Design the soft muscle of a climbing robot: a tube that shortens under a vacuum of 80 kPa, twists in proportion as it does so, and springs back when vented. It should shorten by about 60 mm and pull about 29 N over the first 27 mm. One end turns on a swivel and is bonded into a hexagonal socket, 36.2 mm across corners and 2 mm deep. The other end doesn't turn. It takes a rigid hexagonal plug that reaches 4 mm in, with a barb 33.6 mm across corners behind a 31.8 mm neck, then a cone widening to 33.4 mm near the mouth; air comes through this plug. From the socket's rim to the mouth is 110 mm. Neighbouring tubes stand 55 mm away, axis to axis. Twelve are needed a year, all alike.

A Kresling fold gives shortening, twist and spring-back in one piece. I use a hexagon 36 mm across corners: 842 mm² at 80 kPa makes 67 N, which leaves a margin for the folds' stiffness. Six tiers, each 17.7 mm high and twisted 35°, make up 106 mm of folds; a 4 mm collar completes the length.

The material is TPU of 95 Shore A, 0.6 mm thick at the facets so that they fold. Vacuum would flatten so thin a tube, so the three middle creases carry inner ribs about 3 mm thick with a 23 mm bore. The swivel end is closed by a 1.2 mm floor and needs no rotary seal. Inside the collar a bead snaps behind the plug's barb, and a conical seat stops the plug.

It's moulded between four jaws over a core that comes apart to pass the ribs. For twelve a year, a shop that prints TPU should print it instead.

The part in CadQuery (millimetres):

```python
"""Actuator. A straight, left-handed Kresling tube of six equal tiers. Its turning end, under z = 0, is closed, so that no rotary seal is needed."""

import math
import cadquery as cq

MODULE_L = 160
PLATE_T = 10
WINDOW_H = 8
BEARING_W = 5
SPACER_L = 2
FRONT_BEARING_Z = WINDOW_H + BEARING_W + SPACER_L
CAP_Z = FRONT_BEARING_Z + BEARING_W + SPACER_L
CAP_H = 8
CAP_SOCKET = 2
SEAT_Z = PLATE_T + CAP_Z + CAP_H  # the socket's rim, from the rear face of the robot's module, which is MODULE_L long
SIDES, TIERS, TUBE_R = 6, 6, 18
TUBE_WALL, TUBE_END_T, TUBE_BORE_R, COLLAR_BORE_R = 0.6, 1.2, 17.2, 16.9  # in TPU of 95 Shore A
HOOP_BORE, HOOP_LIP_T, HOOP_ROOT_T = 23, 3, 3.2  # ribs inside the three middle ring creases keep vacuum from flattening the tube
COLLAR_L, COLLAR_R = 4, 19.5  # the collar flares toward the mouth
BEAD_R, BEAD_L, BEAD_FLANK, MOUTH_R = 16, 2.4, 0.2, 17.5  # a bead inside the collar, behind a conical seat
TUBE_L = MODULE_L - SEAT_Z - PLATE_T
FOLDS_L = TUBE_L - COLLAR_L
TIER_H = FOLDS_L / TIERS
VENTED_TWIST = 35


def polar(r, angle):
    return r * math.cos(math.radians(angle)), r * math.sin(math.radians(angle))


def turned(*outline):
    """A solid of revolution about z from (radius, z) corners."""
    return cq.Workplane("XZ").polyline(outline).close().revolve(360, (0, 0), (0, 1)).val()


def hexagonal(*rows):
    """A solid through hexagons, each given as (radius at the corners, z)."""
    wires = [cq.Workplane("XY", origin=(0, 0, z)).polygon(SIDES, 2 * radius).val() for radius, z in rows]
    return cq.Solid.makeLoft(wires, True)


def tier_rings(radius):
    """The corners of a tier's lower and upper ring crease."""
    return [[cq.Vector(*polar(radius, 360 * i / SIDES - k * VENTED_TWIST), k * TIER_H) for i in range(SIDES)] for k in (0, 1)]


def sewn(polygons):
    faces = [cq.Face.makeFromWires(cq.Wire.makePolygon(p, close=True)) for p in polygons]
    return cq.Solid.makeSolid(cq.Shell.makeShell(faces))


def tier():
    """Each side is two triangles with a valley crease between them."""
    a, b = tier_rings(TUBE_R)
    return sewn([a[::-1], b, *[facet for i in range(SIDES) for facet in ((a[i - 1], a[i], b[i - 1]), (a[i], b[i], b[i - 1]))]])


def crease_ends(near, far, way):
    """Where the mountain creases end at ring `near`, one wall inside the facets."""
    ends = []
    for i, corner in enumerate(near):
        before, after = (i - way) % SIDES, (i + way) % SIDES
        facets = (near[before], corner, far[before]), (corner, near[after], far[i]), (corner, far[i], far[before])
        p, q, r = ((b - a).cross(c - a).normalized() for a, b, c in facets)
        valley = (p + r).normalized()
        ends.append(corner - (q.cross(valley) + valley.cross(r) + r.cross(q)) * (TUBE_WALL / r.dot(q.cross(valley))))
    return ends


def tier_room():
    """A tier's inside: two facets a side, and the blunt back of the valley crease between them."""
    lower, upper = tier_rings(TUBE_R)
    a, b = tier_rings(TUBE_BORE_R)
    a_ends, b_ends = crease_ends(lower, upper, 1), crease_ends(upper, lower, -1)
    facets = [a[::-1], b]
    for i in range(SIDES):
        for w, x, y, z in ((a[i - 1], a[i], b_ends[i - 1], a_ends[i - 1]), (b[i], b[i - 1], a_ends[i], b_ends[i]), (a[i], a_ends[i], b[i - 1], b_ends[i - 1])):
            facets += [(w, x, z), (x, y, z)]
    return sewn(facets)


TIER_PLACES = [cq.Location((0, 0, k * TIER_H), (0, 0, 1), -k * VENTED_TWIST) for k in range(TIERS)]
MOUTH = cq.Location((0, 0, TUBE_L), (0, 0, 1), -TIERS * VENTED_TWIST)


def tube_outside():
    outside = cq.Workplane("XY").polygon(SIDES, 2 * TUBE_R).extrude(-CAP_SOCKET)
    fold = tier()
    for place in TIER_PLACES:
        outside = outside.union(fold.moved(place))
    return outside.union(hexagonal((TUBE_R, -COLLAR_L), (COLLAR_R, 0)).moved(MOUTH))


def tube_room():
    fold = tier_room()
    room = cq.Workplane(obj=fold.moved(TIER_PLACES[0]))
    for place in TIER_PLACES[1:]:
        room = room.union(fold.moved(place))
    hoop = turned((HOOP_BORE / 2, -HOOP_LIP_T / 2), (TUBE_R, -HOOP_ROOT_T / 2), (TUBE_R, HOOP_ROOT_T / 2), (HOOP_BORE / 2, HOOP_LIP_T / 2))
    for place in TIER_PLACES[2:-1]:
        room = room.cut(hoop.moved(place))
    room = room.union(hexagonal((BEAD_R, TUBE_END_T - CAP_SOCKET), (TUBE_BORE_R, 0)))
    mouth = hexagonal((TUBE_BORE_R, -COLLAR_L), (COLLAR_BORE_R, -BEAD_L - BEAD_FLANK), (BEAD_R, -BEAD_L), (BEAD_R, BEAD_R - MOUTH_R), (MOUTH_R, 0))
    return room.union(mouth.moved(MOUTH))


result = tube_outside().cut(tube_room())
```
